All mains switchgear of a wet bench sits on one plate, wired on the workshop table and then fitted as a unit. Datum: the plate's middle.

- Goes in through an opening of 730 x 262 mm and lies on a 12 mm plastic wall.
- Held by four M4 standoffs at x ±308, y ±110.5, which screw into that wall.
- Carries a steel rail, 580 long, on the centre line, with M4 screws at x ±280.
- Two wiring ducts at y ±95, M4 screws at x ±260.
- Rail and duct screws are M4 x 6 and stand out 1 mm behind the plate; the wall has a 6 mm hole behind each.
- M5 press-in earth stud at (305, 7.5). Plate and rail must be earthed through it.
- Devices, ducts and wiring: about 3 kg.
- Dry space, purged to keep out the baths' fumes of HF and HCl.
- 20 a year.

The plate must conduct, so that any loose live wire touching it trips the breaker. That rules out plastic. Aluminium 5052 does this, and can be cut on the same router as plastic sheet. It depends on the purge, though: fumes of HF and HCl attack aluminium. If the purge ever fails, the plate and its earth joints must be checked for corrosion before the bench is used again.

It measures 640 x 245 x 4 mm with R4 corners, and passes the opening with 17 mm to spare in height.

At 4 mm the sheet takes more than five turns of M4 thread, so the six rail and duct screws go straight into it and need no nuts behind, where the plate lies flat on the wall. The earth stud is pressed into a 5 mm hole.

The four corner holes are 5.5 mm for M4 standoffs. The play lets all four find their threads in a plastic wall that moves with temperature.

CAD program (FreeCAD, mm):

```python
"""Mounting plate."""

import FreeCAD as App
import Part
from FreeCAD import Vector


class Area:
    """An upright rectangle, by its place in the bench: u to the right, v up."""

    def __init__(self, u0, u1, v0, v1):
        self.u0, self.u1, self.v0, self.v1 = u0, u1, v0, v1
        self.w = u1 - u0
        self.h = v1 - v0
        self.u = (u0 + u1) / 2
        self.v = (v0 + v1) / 2

    def grown(self, du, dv=None):
        dv = du if dv is None else dv
        return Area(self.u0 - du, self.u1 + du, self.v0 - dv, self.v1 + dv)

    def rim(self, across, up):
        """Evenly spaced places round the edge."""
        return [(self.u0 + self.w * i / (across - 1), self.v0 + self.h * k / (up - 1))
                for i in range(across) for k in range(up) if i in (0, across - 1) or k in (0, up - 1)]


def row(middle, pitch, count):
    return [middle + pitch * (k - (count - 1) / 2) for k in range(count)]


def grid(us, vs):
    return [(u, v) for u in us for v in vs]


CORNER = 4
CLEAR_M5 = 5.5
DEAD_FRONT = Area(75, 775, 1740, 1985)
MOUNTING_PLATE, RAIL_LENGTH = Area(DEAD_FRONT.u0, 715, DEAD_FRONT.v0, DEAD_FRONT.v1), 580
PLATE_SCREWS, RAIL_SCREWS = MOUNTING_PLATE.grown(-12).rim(2, 2), grid(row(MOUNTING_PLATE.u, RAIL_LENGTH - 20, 2), [MOUNTING_PLATE.v])
PLATE_T = 4
DUCT_Z = row(MOUNTING_PLATE.v, 190, 2)
DUCT_SCREWS = grid(row(MOUNTING_PLATE.u, RAIL_LENGTH - 60, 2), DUCT_Z)
EARTH_AT = (700, 1870)

area = MOUNTING_PLATE
t = PLATE_T
r = CORNER
holes = [(CLEAR_M5, PLATE_SCREWS), (4, RAIL_SCREWS + DUCT_SCREWS), (5, [EARTH_AT])]

plate = Part.makeBox(area.w, area.h, t, Vector(-area.w / 2, -area.h / 2, 0))
corners = [e for e in plate.Edges if e.BoundBox.ZLength > t / 2]
plate = plate.makeFillet(r, corners)

drills = [Part.makeCylinder(d / 2, t + 2, Vector(u - area.u, v - area.v, -1))
          for d, places in holes for u, v in places]

result = plate.cut(drills)
Part.show(result)
```
